Two motor controllers sit above and below the 55 mm tube of a drone's arm, and a pair of these covers holds them and guards them. From their middle, with X toward the rotor, Y up and Z sideways, each controller spans X = ±65, Y = 33 to 73 (and -33 to -73) and Z = ±42, with M4 threads in its sides at X = ±56, Y = ±47. Its cooling fins face away from the tube. Rubber rings on the tube at X = ±86, 8 mm wide, are to be squeezed from 59 to 58 mm. Three 8 mm leads leave each controller toward the rotor at Y = ±38, Z = 0 and ±8.5. The motor begins at X = 103, blades pass beyond Y = ±115, and a folded arm with the same housing lies 103 mm away in Z. It works in rain, up to 45 °C; 2,400 are needed a year.

At 2,400 a year one mould pays, so both sides of the housing should be the same piece. I part it in the plane Z = 0 and give one tab a screw boss and the other a clear hole. Turned half round about the tube, a second cover then meets the first.

Glass-filled nylon keeps its stiffness beside warm controllers. The wall is 2.5 mm, with 3 degrees of draft on the sides. The shell is 178 mm long and 158 mm high, 200 mm over its tabs, and reaches 50 mm from the tube's axis. Two folded housings then pass with 3 mm between them. No screw head may stand proud, so all screws sit in wells.

Four wells in each cover have their floors on the controllers' sides, and their M4 screws tie the controllers together. The end walls close on the rubber rings, which grip the tube without marking it.

Roof and floor are open over the fins, and slots in the side let air through.

The part in CadQuery (millimetres):

```python
"""Controller cover."""

import math
import cadquery as cq


def tan(degrees):
    return math.tan(math.radians(degrees))


BOTH = (-1, 1)
DRAFT, SHUT_OFF, WALL, EDGE = 1.5, 3, 2.5, 4  # mouldings; walls with an opening take the larger draft
CLEAR = {3: 3.4, 4: 4.5, 5: 5.5, 6: 6.6, 8: 9, 12: 13}  # ISO 273 clearance holes
TAPPING_PILOT = 3.4
TUBE_D = 55
HOUSING_L = 178
HOUSING_H = 158
HOUSING_W = 100
HOUSING_BEVEL = 8
HOUSING_TAB, HOUSING_TAB_TOP, HOUSING_TAB_SCREW, HOUSING_GAP = (-44, -4), 100, (-24, 91), 0.25
HOUSING_WINDOWS, HOUSING_WINDOW_W = [(-65, -48), (0, 64)], 72  # in roof and floor, over the controllers' fins
BAND_D = TUBE_D + 3
ESC_W = 84
ESC_SCREW = (56, 47)
PHASE_Z = 38
PHASE_PITCH = 8.5


def pattern(u, v):
    return [(a * u, b * v) for a in BOTH for b in BOTH]


def outline(points, r, z):
    """A closed wire at height z with all its corners rounded."""
    wire = cq.Wire.makePolygon([cq.Vector(x, y, z) for x, y in points], close=True)
    return wire.fillet2D(r, wire.Vertices())


def loft(*wires):
    return cq.Workplane(obj=cq.Solid.makeLoft(list(wires), True))


def pad(width, height, r, start, end, draft, at=(0, 0)):
    """A rounded rectangle extruded along Z, narrowing toward the end."""
    wires = []
    for by, z in ((0, start), ((end - start) * tan(draft), end)):
        u, v = width / 2 - by, height / 2 - by
        wires.append(outline([(-u, -v), (u, -v), (u, v), (-u, v)], r - by, z))
    return loft(*wires).translate((*at, 0))


def cones(places, d, start, end, draft=DRAFT):
    """Round bosses or cored holes along Z, d across at the start."""
    cone = cq.Solid.makeCone(d / 2, d / 2 - (end - start) * tan(draft), end - start)
    return (
        cq.Workplane("XY", origin=(0, 0, start))
        .pushPoints(places)
        .eachpoint(lambda loc: cone.moved(loc), True)
    )


def housing_edge(by, z):
    """The housing's outline, moved inward, at height z."""
    x, y, bevel = HOUSING_L / 2 - by, HOUSING_H / 2 - by, 16 - by * (1 - tan(22.5))
    points = [(-x, -y), (x - bevel, -y), (x, bevel - y), (x, y - bevel), (x - bevel, y), (-x, y)]
    return outline(points, 14 - by, z)


HOUSING_EAR, HOUSING_BOSS = HOUSING_GAP + 1.5 * WALL, 18  # floors of the wells for the screw and for its boss
HOUSING_VENTS = [(92, 12, 5.5, (4, 0)), *[(4.5, 18, 2, (-22 + 9 * k, s * 33)) for k in range(8) for s in BOTH]]


def housing_body(wall=0):
    """One side of a controller housing: X along the arm, Y up, Z to the side."""
    shoulder, top = HOUSING_W / 2 - HOUSING_BEVEL - wall * tan(22.5), HOUSING_W / 2 - wall
    by = wall + (shoulder - HOUSING_GAP) * tan(SHUT_OFF)
    body = (
        loft(housing_edge(wall, HOUSING_GAP), housing_edge(by, shoulder))
        .union(loft(housing_edge(by, shoulder), housing_edge(by + top - shoulder, top)))
    )
    # the level edges at the shoulder and the top
    body = (
        body.edges()
        .filter(lambda e: e.BoundingBox().zlen < 0.1 and e.Center().z > shoulder - 1)
        .fillet(EDGE - wall)
    )
    tab_from, tab_to = HOUSING_TAB
    body = body.union(
        pad(
            tab_to - tab_from - 2 * wall, 2 * (HOUSING_TAB_TOP - wall), 5 - wall,
            HOUSING_GAP, HOUSING_W / 2 - 3 - wall, DRAFT, ((tab_from + tab_to) / 2, 0),
        )
    )
    body = body.cut(cones(pattern(*ESC_SCREW), 9.5 + 2 * wall, ESC_W / 2 + WALL - wall, HOUSING_W / 2, -3))
    for s, floor in ((1, HOUSING_EAR), (-1, HOUSING_BOSS)):
        well = [(HOUSING_TAB_SCREW[0], s * HOUSING_TAB_SCREW[1])]
        body = body.cut(cones(well, 9 + 2 * wall, floor - 1.5 * wall, HOUSING_W / 2, -0.7))
    return body


nut_boss = [(HOUSING_TAB_SCREW[0], -HOUSING_TAB_SCREW[1])]
cover = (
    housing_body()
    .cut(housing_body(WALL))
    .union(cones(nut_boss, 8, HOUSING_GAP, HOUSING_BOSS - 1, -1))
    .cut(cones(nut_boss, TAPPING_PILOT + 0.1, 0, HOUSING_BOSS - WALL, 0.5))
    .cut(cones([HOUSING_TAB_SCREW], CLEAR[4] + 0.1, 0, 5, 0.5))
    .cut(cones(pattern(*ESC_SCREW), CLEAR[4] + 0.1, ESC_W / 2, HOUSING_W / 2, 0.5))
)
for width, height, r, at in HOUSING_VENTS:
    cover = cover.cut(pad(width, height, r, HOUSING_W / 2 - WALL, HOUSING_W / 2, 3, at))
for start, end in HOUSING_WINDOWS:
    window = (
        cq.Workplane("XZ")
        .polyline([(start, 0), (end, 0), (end - 2, HOUSING_WINDOW_W / 2), (start + 2, HOUSING_WINDOW_W / 2)])
        .close()
        .extrude(HOUSING_H / 2, both=True)
        .edges("|Y and >Z")
        .fillet(4)
    )
    cover = cover.cut(window)
cover = cover.cut(cq.Workplane("YZ").circle(BAND_D / 2).extrude(HOUSING_L, both=True))
phases = (
    cq.Workplane("YZ", origin=(HOUSING_L / 2 - 8, 0, 0))
    .polyline([
        (-PHASE_Z - 8, 0), (PHASE_Z + 8, 0),
        (PHASE_Z + 6, PHASE_PITCH + 6), (-PHASE_Z - 6, PHASE_PITCH + 6),
    ])
    .close()
    .extrude(HOUSING_L / 2 + 8)
    .edges("|X and >Z")
    .fillet(3)
)
cover = cover.cut(phases)

result = cover
```
